- This upright forms the free edge of a wardrobe's right door, where it meets the left one. The door is 1,773 mm high and its frame 25 thick.
- Both doors may swing at once. The gap between them is 3. The hinge pin is 471 from the meeting edge and 15 in front of the frame.
- Four rails join the inner edge at ±282.5 and ±856.5 from mid-height. Tenons: 25 long, 35.8 wide, 7.8 thick, round-edged, at mid-thickness.
- Two magnets touch steel plates on the back, centred 848.5 below and 840.5 above mid-height. Their poles lie 15 to 42 from the meeting edge.
- Each plate is 40 across and 16 high, with one 3 × 16 screw at its centre.
- Each magnet holds with 12 N.
- 500 a year.

A square edge would catch. Its back corner is 40 mm behind the pin, so it swings out to √(471² + 40²) = 472.7 mm, 1.7 beyond the closed line. Two doors need 3.4 and have 3. A 3° bevel takes 1.3 mm off the back and cures it.

The stile is pine, 55 wide. Its mortises are 27 deep and end 28 mm from the meeting edge. The plates' screws fall at the same heights as the end mortises, so their pilots sit 23 from that edge, which leaves 4 mm of wood between. There the plates reach from 3 to 43 and still cover the poles.

The pilots are 2 mm in diameter and 16 deep. The bevelled back corner is eased by 2 mm. The bevel is moulded along the full length; the router and a jig do the rest.

The part in FreeCAD (millimetres):

```python
"""Right meeting stile, lying with its back up (+z).

x = 0 is mid-height and +x the door's top; the meeting edge is at y = -STILE_W / 2.
"""

from math import radians, tan
import FreeCAD as App
import Part
from FreeCAD import Vector

HEIGHT = 1900
STOCK = 25
EASE = 2
LEG_H = 105
BASE_T = 30
TOP_T = 20
FLOOR, CEILING = LEG_H + BASE_T, HEIGHT - TOP_T
FRONT_RAIL_H = 42
TENON_T = 8
TENON_W = 36
TENON_L = 25
GLUE_ROOM = 2
STILE_W = 55
END_RAIL_W = 60
MID_RAIL_W = 42
REEDS = 91
REED_PITCH = 19.5
REED_W = 18
TOP_GAP = 3
BEVEL = 3  # degrees on the meeting edges, so that both doors can swing at once
DOOR_H = (REEDS - 1) * REED_PITCH + REED_W
DOOR_Z = CEILING - TOP_GAP - DOOR_H / 2
MUNTIN_L = (DOOR_H - 2 * END_RAIL_W - 2 * MID_RAIL_W) / 3
END_RAIL_Z, MID_RAIL_Z = (DOOR_H - END_RAIL_W) / 2, (MUNTIN_L + MID_RAIL_W) / 2
POLE_Z = (4.5, 9.5)
STRIKE_IN = 23
STRIKE_Z = (FLOOR + sum(POLE_Z) / 2, CEILING - FRONT_RAIL_H - sum(POLE_Z) / 2)  # across both poles
PILOT_3 = (2, 16)

MEETING_RAIL_AT = [(z, 0) for z in (-END_RAIL_Z, -MID_RAIL_Z, MID_RAIL_Z, END_RAIL_Z)]
STRIKE_AT = [(z - DOOR_Z, STRIKE_IN - STILE_W / 2) for z in STRIKE_Z]


def slot(length, width, depth):
    """Slot along x, centred on the origin and running depth towards -y."""
    r = width / 2
    s = length / 2 - r
    wire = Part.Wire([
        Part.LineSegment(Vector(-s, 0, -r), Vector(s, 0, -r)).toShape(),
        Part.Arc(Vector(s, 0, -r), Vector(s + r, 0, 0), Vector(s, 0, r)).toShape(),
        Part.LineSegment(Vector(s, 0, r), Vector(-s, 0, r)).toShape(),
        Part.Arc(Vector(-s, 0, r), Vector(-s - r, 0, 0), Vector(-s, 0, -r)).toShape(),
    ])
    return Part.Face(wire).extrude(Vector(0, -depth, 0))


y, z = STILE_W / 2, STOCK / 2
profile = [(-y, -z), (y, -z), (y, z), (STOCK * tan(radians(BEVEL)) - y, z), (-y, -z)]
stile = Part.Face(
    Part.makePolygon([Vector(-DOOR_H / 2, py, pz) for py, pz in profile])
).extrude(Vector(DOOR_H, 0, 0))

back_edges = [e for e in stile.Edges if all(abs(v.Z - z) < 1e-4 for v in e.Vertexes)]
meeting_edge = min(back_edges, key=lambda e: e.CenterOfMass.y)
stile = stile.makeFillet(EASE, [meeting_edge])

mortise = slot(TENON_W, TENON_T, TENON_L + GLUE_ROOM)
mortises = [mortise.translated(Vector(px, STILE_W / 2, pz)) for px, pz in MEETING_RAIL_AT]
stile = stile.cut(mortises)

pilot_d, pilot_depth = PILOT_3
pilots = [
    Part.makeCylinder(pilot_d / 2, pilot_depth, Vector(px, py, STOCK / 2), Vector(0, 0, -1))
    for px, py in STRIKE_AT
]
stile = stile.cut(pilots)

result = stile
Part.show(result)
```
